Boxed electronics sit above the batteries in a dry hull; design what carries them. Datum: the tray's front face, x aft, y to starboard.

It lies on two tray brims, y ±112 to ±140, with M5 threads at y ±129, x 227.7, 663, 1,098.3, 1,525 and 1,943. Boxes are centred on y 0 and take four M5 screws from below (x: pitch): 125: 26×46; 280: 216×116; 690: 176×116; 965: 136×86; 1,225: 96×116; 1,325: 36×46; 1,430: 66×46; 1,570: 146×76; 1,710: 66×46; 1,830: 106×96; 1,965: 96×86. Fan feet: M5 at x 423 and 813, y ±25. Circuit boards stand on M3 posts, pitch 92×62, at x 530 and 1,105.

Plugs up to 30 mm pass at y -88, x 77.7, 513, 1,375 and 1,793, and at x 1,098.3, y ±90. Cables need tying down.

Stay between x 10 and 2,150. Boxes weigh 15 kg; bumps reach 10 g lengthwise. Ten yearly.

Everything stands on one level, so a flat plate does the job: 3 mm aluminium 5052-H32, laser-cut with all its plain holes in one go. It runs from x 16 to 2,132 and is 280 mm wide, flush with the brims' outer edges, with its corners rounded to 6 mm.

The ten edge screws carry the bump: (15 kg of boxes + 5 kg of plate) × 98 m/s² = 2.0 kN, or about 200 N each. They and the box screws have 5.5 mm clearance holes.

The plug holes are 40 mm, which leaves room for a rubber grommet with a 34 mm bore round a 30 mm plug, so that no cable lies on a cut edge. The circuit boards' posts screw straight into the plate. Eight M3 holes are tapped through its 3 mm, which gives six turns of thread and saves nuts underneath.

Rows of 5 mm holes at y ±94 and ±104 take cable ties, in pairs, so that a tie can loop down and up again beside the boxes.

The part in build123d (millimetres):

```python
"""Electronics deck."""

import math
from typing import NamedTuple
from build123d import *

PITCH = {3: 0.5, 4: 0.7, 5: 0.8, 6: 1, 8: 1.25, 10: 1.5, 12: 1.75, 16: 1.5, 20: 1.5, 22: 1.5}  # ISO 261; fine from M16 on
CLEAR = {3: 3.4, 4: 4.5, 5: 5.5, 6: 6.6, 8: 9, 10: 11}  # ISO 273, medium


def tand(angle):
    return math.tan(math.radians(angle))


def facing(point, way):
    """A place at point, with its z along way."""
    return Plane(origin=point, z_dir=way).location


def on_face(points, z, way=1):
    """Places on the face at z, which looks up (1) or down (-1)."""
    return [facing((x, y, z), (0, 0, way)) for x, y in points]


def corners(x, y, middle=0):
    return [(middle + i * x, j * y) for i in (-1, 1) for j in (-1, 1)]


class Holes(NamedTuple):
    """Like holes. Each place lies on the face, and its z points out of the work."""

    places: list
    d: float
    depth: float
    thread: float = 0  # tapped length
    sink: float = 0  # countersink diameter
    ream: bool = False
    lead: float = 0.3  # how far a curved face rises beside the place


NOSE_SEAM = 730
MID_SEAM = 2080
RING_BODY = 48
SPIGOT_L = 32
WELD_NECK = 12
RING_L = RING_BODY + WELD_NECK
RING_LAP = 24
FORE_FACE, MID_FACE, AFT_FACE = NOSE_SEAM - RING_LAP, MID_SEAM + RING_LAP, 2940
TRAY_X = FORE_FACE + SPIGOT_L
MID_FRAME, LAST_FRAME = (face - RING_L - TRAY_X for face in (MID_FACE, AFT_FACE))  # from the tray's front end
FRAME_XS = [MID_FRAME * k / 3 for k in (1, 2)] + [MID_FRAME, (MID_FRAME + LAST_FRAME) / 2, LAST_FRAME]
FRAME_T = 20
TRAY_L = LAST_FRAME + FRAME_T
TRAY_BRIM = 140
TRAY_WINDOW_X = 105
BAY_XS = [(a + FRAME_T + b) / 2 for a, b in zip([0, *FRAME_XS], FRAME_XS)]
INERTIAL_BAY = 2  # at the centre of gravity
BATTERY_XS = BAY_XS[:INERTIAL_BAY] + BAY_XS[INERTIAL_BAY + 1 :]
BATTERY_SOCKET = (-150, -88)
INERTIAL_SOCKET = 90
DECK_T = 3
DECK_HOLE = 40
TIE_HOLE = 5
TIE_YS = (-104, -94, 94, 104)
DECK_FROM = 16
DECK_TO = TRAY_L - 30
DECK_SCREWS = [(x, y) for x in BAY_XS for y in (-129, 129)]
BOARD_HOLES = corners(46, 31)
BOARD_XS = (530, 1105)  # nose node and power node


class Unit(NamedTuple):
    """A boxed unit on the deck, with power sockets to port and signal sockets to starboard."""

    x: float
    size: tuple
    power: int
    signal: int
    fins: int = 0

    def holes(self):
        return corners(self.size[0] / 2 - 12, self.size[1] / 2 - 12)

    def sockets(self, side):
        count = self.power if side < 0 else self.signal
        return [((k + 0.5 - count / 2) * self.size[0] / count, side * self.size[1] / 2, 18 + 9 * (k % 3)) for k in range(count)]


TRIP_UNIT = Unit(125, (50, 70, 45), 2, 1)
SONAR_PROCESSOR = Unit(280, (240, 140, 90), 3, 3, 9)
COMPUTER = Unit(690, (200, 140, 70), 1, 8, 9)
CONVERTER = Unit(965, (160, 110, 55), 6, 0, 7)
BACKUP_BATTERY = Unit(1225, (120, 140, 100), 4, 1)
CHARGE_DIODE = Unit(1325, (60, 70, 45), 2, 0, 5)
CONTACTOR = Unit(1430, (90, 70, 75), 3, 1)
FUSE_BLOCK = Unit(1570, (170, 100, 55), 7, 1)
DRIVE_CONTACTOR = Unit(1710, (90, 70, 75), 4, 1)
RADIO = Unit(1830, (130, 120, 55), 1, 5, 7)
DRIVER = Unit(1965, (120, 110, 55), 2, 2, 7)
UNITS = [TRIP_UNIT, SONAR_PROCESSOR, COMPUTER, CONVERTER, BACKUP_BATTERY, CHARGE_DIODE, CONTACTOR, FUSE_BLOCK, DRIVE_CONTACTOR, RADIO, DRIVER]
FAN_XS = (445, 835)
FAN_FOOT_HOLES = [(22, -25), (22, 25)]


def hole_shape(holes):
    """One hole with its countersink, its thread at the major diameter, and the drill's point."""
    r, core = holes.d / 2, (holes.d - PITCH[holes.d] if holes.thread else holes.d) / 2
    mouth = [(holes.sink / 2 + holes.lead, holes.lead), (r, r - holes.sink / 2)] if holes.sink else [(r, holes.lead)]
    thread = [(r, -holes.thread), (core, -holes.thread)] if holes.thread else []
    with BuildPart() as hole:
        with BuildSketch(Plane.YZ):
            Polygon((0, holes.lead), (0, -holes.depth - core * tand(31)), (core, -holes.depth), *thread[::-1], *mouth[::-1], align=None)
        revolve(axis=Axis.Z)
    return hole.part


def drill(*patterns):
    """Puts the holes into the piece that is being built."""
    for holes in patterns:
        shape = hole_shape(holes)
        with Locations(*holes.places):
            add(shape, mode=Mode.SUBTRACT)


def through(places, size, length):
    """Threads that run right through."""
    return Holes(places, size, length + 4 * PITCH[size], length + 2 * PITCH[size])


TRAY_WINDOWS = [x + side * TRAY_WINDOW_X for x in BAY_XS for side in (-1, 1)]
UNIT_SCREWS = [(unit.x + x, y) for unit in UNITS for x, y in unit.holes()] + [(fan - x, y) for fan in FAN_XS for x, y in FAN_FOOT_HOLES]
DECK_LEADS = [(x + BATTERY_SOCKET[0], BATTERY_SOCKET[1]) for x in BATTERY_XS] + [(BAY_XS[INERTIAL_BAY], side * INERTIAL_SOCKET) for side in (-1, 1)]
DECK_STANDOFFS = through(on_face([(middle + x, y) for middle in BOARD_XS for x, y in BOARD_HOLES], DECK_T), 3, DECK_T)


def deck_outline():
    with BuildSketch() as outline:
        with Locations((DECK_FROM, 0)):
            RectangleRounded(DECK_TO - DECK_FROM, 2 * TRAY_BRIM, 6, align=(Align.MIN, Align.CENTER))
        with Locations(*DECK_SCREWS, *UNIT_SCREWS):
            Circle(CLEAR[5] / 2, mode=Mode.SUBTRACT)
        with Locations(*DECK_LEADS):
            Circle(DECK_HOLE / 2, mode=Mode.SUBTRACT)
        with Locations(*[(x, y) for x in TRAY_WINDOWS for y in TIE_YS]):  # for the looms' ties, which aren't drawn
            Circle(TIE_HOLE / 2, mode=Mode.SUBTRACT)
    return outline.sketch


with BuildPart() as deck:
    extrude(deck_outline(), DECK_T)
    drill(DECK_STANDOFFS)

result = deck.part
```
